Winding a toy's spring has to end after 450°, which is more than a single pair of lugs can give. A loose piece between them should make up the difference.

All radii are from the winding axis. The turning hub has a flange of 9.8 mm radius with a lug on it, 75° wide, out to 13.6. The fixed wall has a lug from 14.1 to 17.9, also 75° wide, in a round race of 17.9 radius. The two lugs pass each other. The race leaves 2.7 mm between two flat faces. The hub's lug is 2.2 thick and can float between them; the wall's covers 2.5.

A strong hand brings 1.5 N m against the stop. The piece must never bind in the race. Allow about half a degree at each of its ends for printing scatter. It is dropped in by hand, 20 a year.

The hub's lug takes the piece round until it meets the wall's lug, in each direction. Two turns less both lugs and twice the piece must leave 450°: 720 − 2 × 75 − 2 × 60. So the piece may fill 60°, and with half a degree off each end it is 59° wide.

It is a plain segment of a ring that reaches across both lugs' radii. The inside is at 10.2, clear of the flange by 0.4, and the outside at 17.6, clear of the race by 0.3. At 2.2 thick it has 0.5 of room between the faces.

The narrower contact is with the hub's lug, from 10.2 to 13.6. If the two have drifted apart, 1.7 of the thickness still meets, or 3.4 × 1.7 = 5.8 mm². At a mean radius of 11.9, 1.5 N m gives 126 N, or 22 MPa in compression. Solid PLA, printed flat, can take that. The ends are radial, like the lugs, so they meet flat.

The part in build123d (millimetres):

```python
"""Stop slider."""

from build123d import *

RUN = 0.3  # turns freely
LEAD = 0.4  # clear of the hub's flange
STOP_SLIDER = 60
STOP_PLAY = 0.5  # degrees, at each end of the slider
STOP_T = 2.2
FLANGE_R = 9.8
RACE_R = 17.9


def upward(face):
    return face if face.normal_at().Z > 0 else -face


def sector(radius, start, extent):
    with BuildSketch(mode=Mode.PRIVATE) as slice_:
        with BuildLine():
            rim = CenterArc((0, 0), radius, start, extent)
            Polyline(rim @ 1, (0, 0), rim @ 0)
        make_face()
    return upward(slice_.face())


with BuildPart() as slider:
    with BuildSketch():
        add(sector(RACE_R - RUN, STOP_PLAY - STOP_SLIDER / 2, STOP_SLIDER - 2 * STOP_PLAY))
        Circle(FLANGE_R + LEAD, mode=Mode.SUBTRACT)
    extrude(amount=STOP_T)

result = slider.part
```
